A hand knob tops a pipette stand and holds its turning head in place. Heights are from its underside, which faces a hub 27 mm across.

A steel stud is fixed in it on the axis and leaves downward. The stud has a 10 mm shank and a hexagon head, 12 mm across flats and 4.5 mm high, whose lower face lies at 3 mm. The stud's own shoulder takes the tightening force. The knob only has to turn it, at 0.6 N·m with a dry or gloved hand.

A domed cap closes the top. Its rim, 31.6 mm across, seats at 35.8 mm, its spigot, 28.6 mm across, goes down to 33 mm, and its edge meets the knob at 37 mm.

When the stand hangs upside down, the head rests on the knob's underside with up to 60 N. It is cleaned with ethanol and bleach. 20,000 a year are needed. This mould may have side slides.

For 0.6 N·m the fingers need some 40 N at a radius of 14 mm, so the shape has to help. The knob narrows to a waist and swells to about 36 mm near the top, and six shallow dimples stop fingers slipping round.

A straight pull can't release waist and dimples, so the ABS is moulded between two slides, with a fine raised line where they meet. The core leaves through the top, which keeps the knob hollow and free of sink marks. The cap then covers the opening on a stepped seat with 0.1 mm of play for cement.

The stud is moulded in. A boss, 17.6 mm across at its root, surrounds the hexagon and covers it by 2 mm, so the flats carry the torque. Below the hexagon lie 3 mm of plastic. A 60 N load bears there on about 46 mm², or 1.3 N/mm².

The model, in CadQuery:

```python
"""Knob."""

from math import radians, tan
import cadquery as cq

WALL = 2.5
THIN_WALL = 2
DRAFT = 1
THREAD, PITCH, ENGAGED = 8, 1.25, 10  # ISO metric M8
PLAY = 0.1
STUD_AF, STUD_HEAD, STUD_SUNK, STUD_BOSS_R, RUN_OUT, UNDERCUT_D = 12, 4.5, 3, 8.8, 2, 6.3
JOURNAL_D = 10
JOURNAL_L = 24.3
KNOB_H, CAP_R, CAP_Z, CAP_SEAT, SPIGOT_R, SPIGOT_Z = 42, 15.8, 37, 35.8, 14.2, 33
KNOB = [(13.6, 0, 0.4), (13.6, 5.5, 3), (12.8, 8, 3), (12.8, 19, 55), (18.3, 35.3, 2.8), (CAP_R + 0.5, CAP_Z, 0)]  # collar, waist, brow
KNOB_BORE = [(SPIGOT_R, 31, 3), (10.5, 19.5, 40), (10.2, WALL, 0.6)]
KNOB_SEAM_W, KNOB_SEAM_H = 0.4, 0.12  # the fine line down each side, where the mould's slides meet
DIMPLES = 6
DIMPLE_R = 16
DIMPLE_X = 28.6
DIMPLE_Z = 18.5
SHANK_L = STUD_SUNK + JOURNAL_L


def lean(height, angle=DRAFT):
    return height * tan(radians(angle))


def outline(corners):
    """A face through the corners, each rounded to its radius."""
    sketch = cq.Sketch().polygon([corner[:2] for corner in corners + corners[:1]])
    for x, y, radius in corners:
        if radius:
            sketch = sketch.reset().vertices(cq.NearestToPointSelector((x, y))).fillet(radius)
    return sketch.reset()


def turned(corners):
    """A section revolved about z."""
    return cq.Workplane("XZ").placeSketch(outline(corners)).revolve(360, (0, 0, 0), (0, 1, 0))


def stud_boss(radius, head_top):
    """Section of the boss round a stud's head, from its root over the top to the axis."""
    top = head_top + THIN_WALL
    return [(radius, WALL, 0.6), (radius - lean(top), top, 1.5), (0, top, 0), (0, 0, 0)]


def make_stud():
    """Hexagon head on z = 0; below it the shank on which the stand's head turns, whose shoulder takes the tightening force, an undercut and the thread."""
    return (
        cq.Workplane("XY")
        .transformed(rotate=(0, 0, 30))
        .polygon(6, STUD_AF, circumscribed=True)
        .extrude(STUD_HEAD)
        .faces("<Z").workplane()
        .circle(JOURNAL_D / 2)
        .extrude(SHANK_L)
        .faces("<Z").workplane()
        .circle(UNDERCUT_D / 2)
        .extrude(RUN_OUT)
        .faces("<Z").workplane()
        .circle(THREAD / 2)
        .extrude(ENGAGED - RUN_OUT)
        .faces("<Z").edges()
        .chamfer(PITCH)
    )


seat = [(CAP_R + PLAY, CAP_Z, 0), (CAP_R + PLAY, CAP_SEAT, 0), (SPIGOT_R + 2 * PLAY, CAP_SEAT, 0)]
seam = (
    cq.Workplane("XZ", origin=(KNOB_SEAM_H, 0, 0))
    .placeSketch(outline(KNOB + [(r + 1, z, radius) for r, z, radius in KNOB_BORE]))
    .extrude(KNOB_SEAM_W / 2, both=True)
    .intersect(cq.Workplane("XY").box(2 * KNOB_H, 2 * KNOB_H, SPIGOT_Z, centered=(True, True, False)))
)
dimples = (
    cq.Workplane("XY", origin=(0, 0, DIMPLE_Z))
    .polarArray(DIMPLE_X, 180 / DIMPLES, 360, DIMPLES)
    .sphere(DIMPLE_R)
)
knob = (
    turned(KNOB + seat + KNOB_BORE + stud_boss(STUD_BOSS_R, STUD_SUNK + STUD_HEAD))
    .union(seam)
    .union(seam.mirror("YZ"))
    .cut(dimples)
    .cut(make_stud().translate((0, 0, STUD_SUNK)))
)

result = knob
```
